Mains wiring for a pump motor (220 V, 1.4 A) needs an earthed enclosure on the motor's flat top pad, 75 mm wide.

Datum: centre of the motor's terminal board, at the pad's face; z up, y towards the fan.

- Pad: four M4 threads on a 44 mm square. The terminal board, 32 × 12 mm and 16 mm high, stands at the centre.
- Lid: 76 × 76 mm, seated at z = 23.5, held by M4 screws at (32, 32) and (−32, −32).
- Rear wall: M12 × 1.5 cord gland at x = 12, z = 13.5.
- Front wall: grommet for a 12 mm hole in a 4 mm wall, at x = −13, z = 13.5.
- Inside: earth screw M4 at (−11, 19); M4 cable clip at (−2.5, −25), seated at z = 8.3; fuse holder, base 10 × 24 mm, on one M3 at (26, −4).
- It must bond electrically to the motor. No gap over 1 mm when closed.
- 1,000 a year.

An enclosure that is itself earthed should be metal, and this one needs posts at several heights. A casting gives them in one piece. I choose A356 from a gravity die, painted with the contact seats masked.

Walls and floor are 4 mm. That suits the grommet and gives the gland its thread in the wall, with no loose nut. The sides lean 1.5° so the casting leaves the die. The two cable holes are drilled square to the leaning walls, so gland and grommet seat flat.

Two corners are filled as posts for the lid screws, with M4 threads 9.5 mm deep. The earth post rises to 9 mm and has a screw of its own, so loosening the box's fixing screws never frees the earth wire. A second post, at 8.3 mm, carries the clip and keeps the cable in line with its hole.

The floor opening is 38 × 18 mm, about 3 mm clear of the terminal board all round. The fuse holder's M3 thread goes straight into the floor.

The part in CadQuery (millimetres):

```python
"""Terminal box."""

from math import cos, radians, sin, tan
import cadquery as cq


def polar(r, angle):
    return (r * cos(radians(angle)), r * sin(radians(angle)))


def corners(width, height):
    return [(i * width / 2, j * height / 2) for i, j in ((1, 1), (-1, 1), (-1, -1), (1, -1))]


CLEAR = {3: 3.4, 4: 4.5, 5: 5.5, 8: 9}
DRAFT = 1.5
BOX_W = 76
BOX_L = 76
BOX_H = 23.5
BOX_WALL = 4
BOX_SCREWS = corners(44, 44)
LID_SCREWS = corners(BOX_W - 12, BOX_L - 12)[::2]
NOTCH = 12
LID_THREAD = 9.5
EARTH = (-11, 19)
EARTH_H = 9
BOARD = (32, 12)
FUSE = (26, -4)
LEAD_X, GLAND_X, ENTRY_H, GROMMET_HOLE, GLAND_D = -13, 12, 13.5, 12, 12
LEAD_CLIP = (-2.5, -25)
LEAD_CLIP_Z = 8.3


def holes(places, d, z, depth, plane=cq.Plane.XY()):
    """Cylinders that go down from z, to be cut away."""
    return cq.Workplane(plane).workplane(offset=z).pushPoints(places).circle(d / 2).extrude(-depth)


CENTRE = [(0, 0)]


def tray(height):
    """Box as cast: open toward +z, with posts in two corners."""
    rim = cq.Workplane("XY", origin=(0, 0, height))
    outline = cq.Sketch().rect(BOX_W, BOX_L).vertices().fillet(2)
    room = (
        cq.Sketch()
        .rect(BOX_W - 2 * BOX_WALL, BOX_L - 2 * BOX_WALL)
        .push(corners(BOX_W, BOX_L)[::2])
        .rect(2 * NOTCH - 2, 2 * NOTCH - 2, mode="s")
        .reset()
        .vertices()
        .fillet(3)
    )
    return (
        rim.placeSketch(outline)
        .extrude(-height, taper=DRAFT)
        .faces("<Z")
        .edges()
        .fillet(0.8)
        .cut(rim.placeSketch(room).extrude(BOX_WALL - height, taper=DRAFT))
        .faces(cq.selectors.NearestToPointSelector((0, 0, BOX_WALL)))
        .edges()
        .fillet(1)
    )


def box_casting():
    earth = cq.Solid.makeCone(5.5, 5, EARTH_H - BOX_WALL, cq.Vector(*EARTH, BOX_WALL))
    lead_clip = cq.Solid.makeCone(5, 4.5, LEAD_CLIP_Z - BOX_WALL, cq.Vector(*LEAD_CLIP, BOX_WALL))
    # opening for the motor's terminal board
    opening = (
        cq.Workplane("XY", origin=(0, 0, BOX_WALL))
        .placeSketch(cq.Sketch().rect(BOARD[0] + 6, BOARD[1] + 6).vertices().fillet(3))
        .extrude(-BOX_WALL, taper=3)
    )
    return (
        tray(BOX_H)
        .union(cq.Workplane(obj=earth))
        .union(cq.Workplane(obj=lead_clip))
        .cut(opening)
    )


ENTRY_IN = (BOX_H - ENTRY_H) * tan(radians(DRAFT))
GLAND = cq.Plane((GLAND_X, BOX_L / 2 - ENTRY_IN, ENTRY_H), (1, 0, 0), (0, *polar(1, -DRAFT)))
GROMMET = cq.Plane((LEAD_X, ENTRY_IN - BOX_L / 2, ENTRY_H), (1, 0, 0), (0, *polar(1, 180 + DRAFT)))

result = (
    box_casting()
    .cut(holes(BOX_SCREWS, CLEAR[4], BOX_WALL, BOX_WALL))
    .cut(holes(LID_SCREWS, 4, BOX_H, LID_THREAD))
    .cut(holes([EARTH], 4, EARTH_H, EARTH_H))
    .cut(holes([LEAD_CLIP], 4, LEAD_CLIP_Z, LEAD_CLIP_Z))
    .cut(holes([FUSE], 3, BOX_WALL, BOX_WALL))
    .cut(holes(CENTRE, GLAND_D, 1, BOX_WALL + 2, GLAND))
    .cut(holes(CENTRE, GROMMET_HOLE, 1, BOX_WALL + 2, GROMMET))
)
```
